- Holds a main circuit breaker so that its handle can be worked through an opening in a cabinet's end panel.
- Datum: the middle of the opening, with depth from the panel's outer face.
- Mounting plate: its face is 165 mm deep. It has M4 nuts at x ±63, z ±40.
- Breaker: 50 wide, 86 high, 56 deep, plus a 14 mm handle. Its ears take M4 screws at x 0, z ±51.
- The handle's tip should end about 15 mm behind the panel's face.
- Contactors stand on the same plate from x = ±73.5 outward. Other gear leaves z from −75 to +85 free.
- Load: a firm push of the hand on the handle, and the breaker's 0.4 kg.
- Dry cabinet; 60 a year.

The handle's tip at 15 mm and 70 mm of breaker put its back at 85 mm. The plate is at 165 mm, so the bracket has to bridge 80 mm.

A hat section does this from one strip, with four bends and no weld. Its two webs stand 100 mm apart, so a push on the handle goes straight into the plate, where a single-sided angle would spring. Feet of 22 mm take the plate's screws and end at x = ±72, which leaves 1.5 mm to the contactors.

The strip is 120 mm high, enough for the breaker's ears at ±51 mm. M4 clinch nuts go into 5.4 mm holes there, as nobody can hold a loose nut inside the hat. The 2.28 mm sheet gives the nuts enough grip. It is laser-cut, bent and zinc-plated.

The model, in build123d:

```python
"""Breaker bracket. y = 0 is the mounting plate's face, with the end panel toward -y; x = z = 0 is the middle of the opening."""

from build123d import *

FRAME = 2.28
CLEAR = {3: 3.4, 4: 4.5, 5: 5.5, 6: 6.6, 8: 9, 10: 11, 12: 13.5, 16: 17.5, 20: 22}  # ISO 273 clearance holes
CLINCH = {4: 5.4, 5: 6.4}  # holes for self-clinching nuts
OPENING_Z = 319
PANEL_Y = 165
BREAKER_Y, HAT_HALF, HAT_FOOT, HAT_H = 85, 50, 22, 120
BREAKER = (0, OPENING_Z, 50, 86, 56)
FRONT = (0, -1, 0)
UNDER = (Align.CENTER, Align.CENTER, Align.MAX)


def row(way, points):
    """Places whose z points that way."""
    return [Plane(origin=p, z_dir=way).location for p in points]


def across(y, points, way=FRONT):
    return row(way, [(x, y, z) for x, z in points])


def shifted(points, x=0, y=0):
    return [(u + x, v + y) for u, v in points]


def ears(x, z, w, h, d):
    """The two mounting holes of a piece of switchgear."""
    return [(x, z + s * (h / 2 + 8)) for s in (-1, 1)]


def holes(places, d, depth):
    with Locations(*places):
        Cylinder(d / 2, depth, align=UNDER, mode=Mode.SUBTRACT)


def folded(plane, points, t):
    """The section of bent sheet that lies to the left of a path; the inside radius is one thickness."""
    path = [Vector(*p) for p in points]
    normals = [Vector(-(b - a).Y, (b - a).X).normalized() * t for a, b in zip(path, path[1:])]
    mitres = [(m + n) / (1 + m.dot(n) / t**2) for m, n in zip(normals, normals[1:])]
    other = [p + by for p, by in zip(path, [normals[0], *mitres, normals[-1]])]
    with BuildSketch(plane) as s:
        with BuildLine():
            Polyline(*path, *other[::-1], close=True)
        make_face()
        for p, q, m, n in zip(path[1:], other[1:], normals, normals[1:]):
            for corner, radius in zip((p, q) if m.cross(n).Z > 0 else (q, p), (2 * t, t)):
                fillet(s.vertices().sort_by_distance(corner)[0], radius)
    return s.sketch


HAT_HOLES = [(s * (HAT_HALF + HAT_FOOT / 2 + 2), OPENING_Z + t * 40) for s in (-1, 1) for t in (-1, 1)]

y, tip = BREAKER_Y - PANEL_Y, HAT_HALF + HAT_FOOT
path = [(-tip, -FRAME), (-HAT_HALF, -FRAME), (-HAT_HALF, y), (HAT_HALF, y), (HAT_HALF, -FRAME), (tip, -FRAME)]
with BuildPart() as p:
    extrude(folded(Plane.XY, path, FRAME), HAT_H / 2, both=True)
    holes(across(-FRAME, shifted(HAT_HOLES, 0, -OPENING_Z)), CLEAR[4], FRAME)
    holes(across(y, shifted(ears(*BREAKER), 0, -OPENING_Z)), CLINCH[4], FRAME)

result = p.part
```
